- A grip on the front edge of a 277 kg cargo carrier, for hauling it by hand or lifting its nose over a kerb.
- Stands on a horizontal steel box tube 25 mm wide and 50 high with 1.5 mm walls. Datum: the tube's top face.
- For each grip the tube has two 10.2 mm holes, 170 mm apart on its middle line, through the top and bottom walls.
- Two grips share the lift: 500 N on each, upward or forward.
- Must take a gloved hand and stay lower than 75 mm above the tube, where cargo may overhang.
- Outdoors, in mud and rain.
- 60 a year.

A gloved hand needs a smooth bar with room under it, and thin tube walls need the load spread. One length of 10 mm S235 rod, bent to a bow, gives both without a joint in the grip.

The legs stand 170 mm apart. They rise 12 mm, slope inward at 37° and meet a level grip whose centre is 36 mm up. That leaves 31 mm for fingers, and the top is at 41 mm. All four bends have the same 15 mm centre-line radius, so one bending tool does them.

Each leg runs 50 mm down through the tube and is welded in both walls. A forward pull of 500 N puts 250 N × 36 mm = 9 N m on each leg, or 92 MPa in the rod. The two walls take that moment as a couple of under 200 N; a leg welded to the top wall alone would bend the 1.5 mm sheet.

The model, in CadQuery:

```python
"""Handle. The tube's top face is y = 0; y points up, and x runs along the tube."""

import math
import cadquery as cq


def tan(a):
    return math.tan(math.radians(a))


TUBE_H = 50
HANDLE_D = 10
HANDLE_SPAN = 170
HANDLE_R = 15
HANDLE_KNEE, HANDLE_H, HANDLE_SLOPE = 12, 36, 37
HANDLE_SUNK = TUBE_H


def handle_line():
    foot, top = HANDLE_SPAN / 2, HANDLE_SPAN / 2 - (HANDLE_H - HANDLE_KNEE) / tan(HANDLE_SLOPE)
    # distance from each corner to the ends of its bend
    knee_bend = HANDLE_R * tan((90 - HANDLE_SLOPE) / 2)
    top_bend = HANDLE_R * tan(HANDLE_SLOPE / 2)
    dx, dy = math.cos(math.radians(HANDLE_SLOPE)), math.sin(math.radians(HANDLE_SLOPE))
    return (
        cq.Workplane("XY")
        .moveTo(-foot, -HANDLE_SUNK)
        .lineTo(-foot, HANDLE_KNEE - knee_bend)
        .tangentArcPoint((-foot + knee_bend * dx, HANDLE_KNEE + knee_bend * dy), relative=False)
        .lineTo(-top - top_bend * dx, HANDLE_H - top_bend * dy)
        .tangentArcPoint((-top + top_bend, HANDLE_H), relative=False)
        .lineTo(top - top_bend, HANDLE_H)
        .tangentArcPoint((top + top_bend * dx, HANDLE_H - top_bend * dy), relative=False)
        .lineTo(foot - knee_bend * dx, HANDLE_KNEE + knee_bend * dy)
        .tangentArcPoint((foot, HANDLE_KNEE - knee_bend), relative=False)
        .lineTo(foot, -HANDLE_SUNK)
        .wire()
    )


handle = (
    cq.Workplane("XZ", origin=(-HANDLE_SPAN / 2, -HANDLE_SUNK, 0))
    .circle(HANDLE_D / 2)
    .sweep(handle_line())
)

result = handle
```
